Between a robot's white base cover and its black lid runs a coloured ring, which closes the step between them. Heights are from the cover's flat top; x and y are from the neck axis.

- Cover's top edge: x = ±189.4, y from -215.4 to 150.4, corners 29.4 mm.
- Lid: x = ±182.4, y from -208.4 to 143.4. Its 2.5 mm wall ends at height 7 and its top is at 12.5. Its own four screws, at x = ±85 and y = -95 and 85, pull its screw seats down on the metal deck under the cover's 2.5 mm top; the wall's height follows from that.
- Screws at x = ±173 are reached from above through 11 mm holes in the lid, and the way to them must stay open.
- The ring should need no fixings of its own, and must not rattle or slide out.
- Wiped with a damp cloth.
- One a robot, 1,000 a year.

Since the lid is screwed down anyway, the ring can simply be trapped under it. It is one ABS moulding of constant section, in its own colour.

The foot is 2.7 mm wide and stands flush with the cover's edge. From there the outside slopes inward and up to 9.5 mm, so water and dust run off. Inside, a ledge at height 7.4 lies under the lid's wall, which keeps the ring from lifting off the cover.

With its top at height 7, the ledge would feel no pressure from the wall: the lid's screw seats would meet the deck just as its wall met the ledge, so a few tenths of a millimetre of moulding tolerance would leave the ring free to rattle. The ledge therefore stands 0.4 mm higher. The lid's screws sit 58 mm or more inside its edge, so the lid can bend by that much and press the ring down.

A lip rises 2.1 mm above the ledge round the lid's edge, with 0.2 to 0.4 mm of play. The lid is fixed by its screws, so this lip also centres the ring.

The ledge is 2.4 mm thick, close to the thickness of the foot, which helps the long ring to cool evenly. It ends at x = ±178.9. The key holes reach out to 173 + 5.5 = 178.5, so the screws stay accessible.

The part in build123d (millimetres):

```python
"""Base rim."""

from build123d import *

LEFT = (-1, 0, 0)
BACK = (0, 1, 0)
BASE_OUTLINE = (190, 216, 151, 30)
RIM_H = 9.5
RIM_LEDGE = 7  # where the seated lid's wall would end
RIM_PRESS = 0.4  # the ledge stands that much higher, so that the lid presses the rim down


def plan(outline, inset=0, z=0):
    """A cover's outline, drawn in by inset."""
    half, front, back, corner = outline
    with BuildSketch(Plane.XY.offset(z)) as sketch:
        with Locations((0, (back - front) / 2)):
            RectangleRounded(2 * (half - inset), front + back - 2 * inset, max(corner - inset, 2))
    return sketch.sketch.face()


def band(outline, *section):
    """A section of (inset, z) swept round a cover's outline."""
    half, front, back, _ = outline
    with BuildPart() as solid:
        with BuildSketch(Plane((half, (back - front) / 2, 0), LEFT, BACK)):
            with BuildLine():
                Polyline(*section, close=True)
            make_face()
        sweep(path=plan(outline).outer_wire())
    return solid.part


with BuildPart() as rim:
    add(band(BASE_OUTLINE, (0.6, 0), (0.8, 2.5), (5, RIM_H), (7.3, RIM_H), (7.4, RIM_LEDGE + RIM_PRESS), (11, RIM_LEDGE + RIM_PRESS), (11.1, 5), (5.4, 5), (3.4, 1.5), (3.3, 0)))

result = rim.part
```
